A floor cleaning robot's laser scanner looks out through a slot that runs round its front, and this part closes off the machine's inside behind the scanner. Measured from the chassis plate's top and the scanner's axis, the slot is open from 41 to 67 mm up. The scanner's case reaches 30 mm back, and the front half circle of its view must stay free. The chassis is 524 mm wide here and offers two tapped M5 holes, 150 mm to each side and 54 mm behind the axis. Nine leads of 3 to 5 mm come from the front in five groups, at the middle and at 55 and 110 mm to each side, about 24 mm up; they must pass without chafing and be tied up. It carries only the cables. 2,000 are needed a year, for dry, dusty indoor use.

The part has to hide, pass cables and stand by itself, so one folded angle does it. It is laser-cut 2 mm S235, powder coated.

- The upright's front face is 39 mm behind the scanner's axis, 9 mm clear of the case. It is 78 mm high, so it ends 11 mm above the slot.
- It is 452 mm wide. Seen from the scanner, its ends lie about 10° behind square, so the front half circle stays free.
- The foot runs 26 mm back from the front face, away from the scanner, and has two 5.5 mm holes for the M5 screws.
- Five 20 mm holes take rubber grommets, one for each group of leads, because a cut sheet edge would chafe them.
- Three 4.5 mm holes, 49 mm up, hold cable tie saddles.

A single bend and no welding keep it cheap.

The model, in CadQuery:

```python
"""Slot baffle. The origin lies on the floor, 164 mm below the chassis plate's top and 275 mm behind the scanner's axis; the front is toward -y."""

import cadquery as cq

SIDES = (1, -1)
CHASSIS_TOP = 164
THIN_T = 2
CLEAR = {3: 3.4, 4: 4.5, 5: 5.5, 6: 6.6, 8: 9}
BAFFLE_Y, BAFFLE_HALF, BAFFLE_TOP, BAFFLE_SCREW, SADDLE_X, SADDLE_Z = -236, 226, 242, (150, -221), (-90, 58, 148), 213
LEAD_GROMMET = (20, 15, THIN_T)
BAFFLE_LEADS = [(x, CHASSIS_TOP + 24) for x in range(-110, 111, 55)]


def both(points):
    """The points of the left side, and their twins on the right."""
    return [(side * x, *rest) for x, *rest in points for side in SIDES]


def angle_bracket(y, foot_z, top, half, foot_y, t):
    """An upright whose front face lies at y, on a foot that reaches to foot_y."""
    return (
        cq.Workplane("YZ")
        .polyline([(y, foot_z), (foot_y, foot_z), (foot_y, foot_z + t), (y + t, foot_z + t), (y + t, top), (y, top)])
        .close()
        .extrude(half, both=True)
        .edges("|X").edges(cq.selectors.NearestToPointSelector((0, y, foot_z)))
        .fillet(2 * t)
        .edges("|X").edges(cq.selectors.NearestToPointSelector((0, y + t, foot_z + t)))
        .fillet(t)
    )


foot = cq.Workplane("XY", origin=(0, 0, CHASSIS_TOP))
front = cq.Workplane("XZ", origin=(0, BAFFLE_Y, 0))

baffle = (
    angle_bracket(BAFFLE_Y, CHASSIS_TOP, BAFFLE_TOP, BAFFLE_HALF, BAFFLE_SCREW[1] + 11, THIN_T)
    .cut(foot.pushPoints(both([BAFFLE_SCREW])).circle(CLEAR[5] / 2).extrude(THIN_T))
    .cut(front.pushPoints([(x, SADDLE_Z) for x in SADDLE_X]).circle(CLEAR[4] / 2).extrude(-THIN_T))
    .cut(front.pushPoints(BAFFLE_LEADS).circle(LEAD_GROMMET[0] / 2).extrude(-THIN_T))  # leads of all that lies in front
)

result = baffle
```
